To switch a toy remote on, a thumb pushes a small slider that moves the lever of a slide switch inside. Take the floor of the panel's recess as zero height and the middle of the travel as centre. The recess is 16 mm long, 8.2 mm wide and 0.8 mm deep; its floor is 1.4 mm thick and has a slot of 6.6 x 4.1 mm. The acetal lever measures 2 mm along the travel and 1.5 mm across, ends at +0.8 mm, rises from a switch body at -3.2 mm, and travels 2 mm in all. The slot must stay covered in both positions, and a hard push should end on the case, not in the switch. The slider is pressed on from outside after the case is closed. 200,000 a year.

A plate with a hollow foot answers this. The ABS plate is 11.6 x 7.4 mm and rides 0.2 mm above the recess's floor; at either end of its travel it still reaches past the slot.

The foot goes down through the slot round the lever. Its walls are 0.95 mm beside a hole of 2.1 x 1.6 mm and 1.3 mm at the hole's ends, so it is 4.7 mm long in a 6.6 mm slot: 1.9 mm of travel for a 2 mm switch. The case thus stops the slider 0.05 mm before the switch's end. The foot ends 0.7 mm above the switch body.

With 0.95 mm walls all round, the foot would be 4.0 mm long and a hard push would end in the switch. The slot's end would stop the foot only 0.3 mm past the switch's own end, and the lever can't give that much: less 0.05 mm of play, bending it 0.25 mm even over its full 4 mm takes about 32 N and 127 MPa, twice what acetal bears. The 0.05 mm holds only if the switch sits true to the slot, and its board, with 2.3 mm holes round 2 mm screws, can sit 0.15 mm off: a hard push one way would then still end in the switch. So while those screws are driven, a peg in the fixture must fill the slot and hold the lever in its right place. Try on the bought switch that it still latches at both ends, where play can leave its lever 0.1 mm short.

Since it is pressed on blind from above, no clip can be reached. Four crush ribs inside leave 1.42 mm for the 1.5 mm lever and hold by friction.

A cross rib 1.8 mm high gives the thumb its grip, with two grooves on each side. Two pockets from below core out the ends of the plate, so that the top doesn't sink there as it cools. They start 2.5 mm from the middle, to clear the foot. The middle stays 3 mm thick, and 4.8 mm under the rib, so the grip may still show a sink mark.

The part in CadQuery (millimetres):

```python
"""Slider, in the middle of its travel. The floor of the recess lies at z = 29.2, and the top of the board that carries the switch at REMOTE_TOP."""

import math
import cadquery as cq

DRAFT = 1
SEAT_PLAY, RIB_D, RIB_BITE = 0.05, 0.6, 0.1  # plastic seats are clear of their part and grip it by crush ribs; sizes on each side
REMOTE_TOP = 21.5
SLIDER_L = 11.6
SLIDER_W = 7.4
SLIDER_Z = 29.4
SLIDER_TOP = 32.4
SLIDER_RIB = (2, 1.8)
SWITCH_H = 4.5
LEVER = (2, 1.5, 4)
FORK_WALL = 1  # beside the lever
FORK_L = 4.7  # along the travel: the slot's end stops the foot just before the switch's own end
FORK_BITE = 0.04  # of the ribs that grip the switch's lever, on each side


def lean(height, angle=DRAFT):
    return abs(height) * math.tan(math.radians(angle))


def turned(*profile):
    """A ring or disc about z from its (radius, z) corners."""
    return cq.Workplane("XZ").polyline(profile).close().revolve(360, (0, 0), (0, 1))


def pad(length, width, root, tip, corner=0.0, draft=DRAFT):
    """A rectangular boss or pocket along z, of that size at its tip and wider at its root."""
    rims = []
    for z, more in ((root, lean(tip - root, draft)), (tip, 0)):
        rim = cq.Sketch().rect(length + 2 * more, width + 2 * more)
        if corner:
            rim = rim.vertices().fillet(corner + more).reset()
        rims.append(rim.moved(cq.Location(cq.Vector(0, 0, z))))
    return cq.Workplane("XY").placeSketch(*rims).loft(ruled=True)


def crush_rib(face, root, tip, bite=RIB_BITE, ease=0.0):
    """A round rib along z on the wall of a seat, whose part has its face at x = face. The part comes in over the pointed tip, where the bite is less by ease."""
    point = math.copysign(RIB_D, tip - root)
    rib = turned((0, root), (RIB_D / 2, root), (RIB_D / 2 - ease, tip - point), (0.05, tip), (0, tip))
    return rib.translate((face - bite + RIB_D / 2, 0, 0))


foot, lever_top, (rib_w, rib_h) = REMOTE_TOP + SWITCH_H + 0.7, REMOTE_TOP + SWITCH_H + LEVER[2], SLIDER_RIB
slider = pad(SLIDER_L - 0.2, SLIDER_W - 0.2, SLIDER_Z, SLIDER_TOP, draft=2).faces(">Z").edges().fillet(0.5)
grooves = (
    cq.Workplane("XY", origin=(0, 0, SLIDER_TOP))
    .pushPoints([(side * x, 0) for x in (1.3, 2.6) for side in (-1, 1)])
    .box(0.6, SLIDER_W + 1, 1.2)
)
rib = pad(rib_w - 0.2, SLIDER_W - 0.8, SLIDER_TOP - 1, SLIDER_TOP + rib_h, draft=3).faces(">Z").edges().fillet(0.5)
slider = slider.cut(grooves).union(rib)

core = pad(2.1, SLIDER_W - 2.4, SLIDER_Z - 1, SLIDER_TOP - 1.6, 0.4)
for x in (-3.55, 3.55):  # cored from below, clear of the foot
    slider = slider.cut(core.translate((x, 0, 0)))

slider = slider.union(pad(FORK_L, LEVER[1] + 2 * FORK_WALL, SLIDER_Z, foot, draft=0.6))
slider = slider.cut(pad(LEVER[0] + 2 * SEAT_PLAY, LEVER[1] + 2 * SEAT_PLAY, foot - 1, lever_top, draft=0))

grip = crush_rib(LEVER[1] / 2, lever_top, foot + 0.1, FORK_BITE)
for x in (-0.5, 0.5):  # two ribs on each side of the lever
    for angle in (90, 270):
        slider = slider.union(grip.rotate((0, 0, 0), (0, 0, 1), angle).translate((x, 0, 0)))

result = slider
```
